The cutting head of a shredder is bolted down on its platform along both sides, and this part is the seat under one side. Measured from the platform's middle, the deck's discharge opening ends at 480 mm, the head's foot covers 480 to 560 over a length of 1,340 and lies 75 above the deck, and its 25 thick flange has holes for M20 x 60 bolts with 3 mm washers at 535, in the middle and 354 and 607.5 to each side; cross sills 50 thick meet the inner face near both ends. A jam can twist the head with 26 kNm, which lifts one side with 26 / 1.07 = 24 kN, while wet waste falls past the opening; 80 are needed a year.

A solid bar fills the space under the head's foot: 80 wide, 75 high and 1,340 long. It supports the wall and its flange over their full width, and shuts the gap beside the opening, where strips would otherwise escape onto the deck.

The material is S235, sawn with 5 mm to spare and welded to the deck. Only then is the top faced and the threads cut. Welding would pull a finished face out of line, and the head needs a flat seat.

Five M20 threads stand 15 mm outside the bar's middle line, under the flange's holes. A bolt reaches 60 - 3 - 25 = 32 mm into the sill, so the threads are 38 deep. They are blind, with the core holes ending 29.5 above the deck. The jam's 24 kN makes about 5 kN a bolt, which is little for an M20 held over 32 mm.

The model, in CadQuery:

```python
"""Side sill, about the middle of its top face, which lies 75 above the deck.

x points away from the discharge opening; the platform's middle is at x = -520.
"""

import cadquery as cq

SILL_W, SILL_H = 80, 75
HEAD_L = 1340
CHAMBER_L = 1110
FLANGE_W = 50
BAY = 354
BULKHEAD_T = 30
END_PLATE_T = 50
BULKHEAD_Y, END_PLATE_Y = (CHAMBER_L + BULKHEAD_T) / 2, (HEAD_L - END_PLATE_T) / 2
FOOT_BOLTS_Y = (-(BULKHEAD_Y + END_PLATE_Y) / 2, -BAY, 0, BAY, (BULKHEAD_Y + END_PLATE_Y) / 2)
PITCH = {4: 0.7, 5: 0.8, 6: 1, 8: 1.25, 10: 1.5, 12: 1.75, 16: 2, 20: 2.5, 24: 3}


def tap(body, d, depth, at):
    """Blind threads, with the core hole three pitches deeper."""
    return (
        body
        .pushPoints(at).circle(d / 2).cutBlind(-depth)
        .pushPoints(at).circle((d - PITCH[d]) / 2).cutBlind(-(depth + 3 * PITCH[d]))
    )


SILL_THREADS, SILL_THREAD_DEPTH = [((SILL_W - FLANGE_W) / 2, y) for y in FOOT_BOLTS_Y], 38

sill = cq.Workplane("XY").rect(SILL_W, HEAD_L).extrude(-SILL_H)
sill = tap(sill, 20, SILL_THREAD_DEPTH, SILL_THREADS)

result = sill
```
